- Makes the wearer's left leg show up in headlights from behind.
- It is sewn to the outside of a fabric calf cuff, on the inner rear corner and the back beside it.
- Datum: the boot's sole. The cuff there runs from about 395 to 460 mm up, and its corner is an upright curve of 62 mm radius, 95 mm long round the bend.
- No load but rubbing against the other leg.
- Rain, mud and wiping down with cleaner.
- One on each product, 300 a year.

This is a patch with no load, so thin cloth is enough: 0.5 mm reflective fabric. The cuff's corner curves in one direction only, so the patch is cut flat and laid round it without darts.

It is 50 mm long, with 30 mm on the corner and 20 mm beyond it on the back, and so faces over a range of 35°. That range runs from 30° off the boot's rear, toward the other leg, to 5° on the far side of it. Off the wearer's rear it is 15° to 50°, since his toes point 20° out. Reflective fabric returns little light beyond about 40°, and about 40 mm of the length lies within that. Set 35 mm less far round, wholly on the corner, it would face 36° to 82° off the wearer's rear, and from straight behind less than 5 mm of the length would show up well. The patch can't go much further round, as the shin panel begins to cover the cuff 6 mm beyond it. Its height grows from 3 mm at one end to 15 mm near the middle and ends at 11 mm, while the patch slopes down along the cuff. That slanted outline is a matter of looks. At its lowest point it stays 7 mm above the cuff's edge, clear of wear there. Being thin and low, it has little edge for the other leg to catch.

The part in CadQuery (millimetres):

```python
"""Left cuff reflector."""

import math
import cadquery as cq

CLOTH = 1
SHIN_SIDE = 58
CUFF = [(-74, -32, 0), (-64, -72, 40), (74, -72, 62), (78, SHIN_SIDE, 55), (-19, SHIN_SIDE, 14), (-80, -8, 20), (-74.2, -31.2, 0)]
CUFF_PATCH = [(175, 420, 423), (187, 412, 425), (225, 401, 412)]


def skin(rails):
    """Ruled faces between neighbours in a ring of edges."""
    return [cq.Face.makeRuledSurface(a, b) for a, b in zip(rails, rails[1:] + rails[:1])]


def draped(runs, t):
    """The solid of a piece of cloth, from its runs (cuts, curvature)."""
    def corners(cut):
        a, b, normal = cut  # a straight line across the cloth at mid thickness
        half = normal * (t / 2)
        return [a + half, b + half, b - half, a - half]

    faces = [
        cq.Face.makeFromWires(cq.Wire.makePolygon(corners(cut), close=True))
        for cut in (runs[0][0][0], runs[-1][0][-1])
    ]
    for cuts, curvature in runs:
        lines = [list(line) for line in zip(*map(corners, cuts))]
        rails = [cq.Edge.makeSpline(line, parameters=[float(i) for i in range(len(line))]) for line in lines]
        ring = skin(rails)
        if not curvature:
            for k in (0, 2):
                ends = [cq.Edge.makeLine(lines[k][end], lines[k + 1][end]) for end in (0, -1)]
                ring[k] = cq.Face.makeFromWires(cq.Wire.assembleEdges([ends[0], rails[k], ends[1], rails[k + 1]]))
        faces += ring
    return cq.Solid.makeSolid(cq.Shell.makeShell(faces))


def track(corners):
    """A rounded polyline (x, y, radius) as stretches: (from, to, start point, heading, curvature)."""
    points = [cq.Vector(x, y, 0) for x, y, _ in corners]
    stretches, run, here = [], 0, points[0]
    for k in range(1, len(points)):
        way, radius = (points[k] - points[k - 1]).normalized(), corners[k][2]
        onward = points[k + 1] - points[k] if radius else way
        turn = math.atan2(way.cross(onward).z, way.dot(onward))
        setback = radius * math.tan(abs(turn) / 2)
        straight = (points[k] - here).dot(way) - setback
        for length, start, curvature in ((straight, here, 0), (radius * abs(turn), here + way * straight, math.copysign(1 / (radius or 1), turn))):
            if length > 1e-6:
                stretches.append((run, run + length, start, way, curvature))
                run += length
        here = points[k] + onward.normalized() * setback
    return stretches


def along(stretch, u):
    """Point and right-hand normal at the length u of a track."""
    start, _, point, way, curvature = stretch
    right, turn = cq.Vector(way.y, -way.x, 0), (u - start) * curvature
    if not curvature:
        return point + way * (u - start), right
    normal = right * math.cos(turn) + way * math.sin(turn)
    return point + (normal - right) * (1 / curvature), normal


def edges_at(rows, u):
    """Both edges at u, on smooth curves through the rows (u, one edge, the other) that never overshoot."""
    u = min(max(u, rows[0][0]), rows[-1][0])
    k = max(i for i in range(len(rows) - 1) if rows[i][0] <= u)
    step = rows[k + 1][0] - rows[k][0]
    f, found = (u - rows[k][0]) / step, []
    for column in (1, 2):
        rates = [(b[column] - a[column]) / (b[0] - a[0]) for a, b in zip(rows, rows[1:])]
        slopes = [rates[0], *(2 * p * q / (p + q) if p * q > 0 else 0 for p, q in zip(rates, rates[1:])), rates[-1]]
        found.append((1 - f) ** 2 * ((1 + 2 * f) * rows[k][column] + f * step * slopes[k]) + f * f * ((3 - 2 * f) * rows[k + 1][column] + (f - 1) * step * slopes[k + 1]))
    return found


def panel(corners, rows, lift, t):
    """Shaped cloth that stands on a track, from lift to lift + t to the right of it."""
    first, last, middle = rows[0][0], rows[-1][0], lift + t / 2
    runs = []
    for stretch in track(corners):
        start, end = max(stretch[0], first), min(stretch[1], last)
        if end <= start + 1e-6:
            continue
        count, cuts = max(8, round((end - start) / 5)), []
        for k in range(count + 1):
            u = start + (end - start) * k / count
            point, normal = along(stretch, u)
            a, b = [point + normal * middle + cq.Vector(0, 0, z) for z in edges_at(rows, u)]
            cuts.append((a, b, normal))
        runs.append((cuts, stretch[4]))
    return draped(runs, t)


def make_right_cuff_patch():
    return cq.Workplane(obj=panel(CUFF, CUFF_PATCH, 0, CLOTH / 2))


part = make_right_cuff_patch()

result = part.mirror("XZ")
```
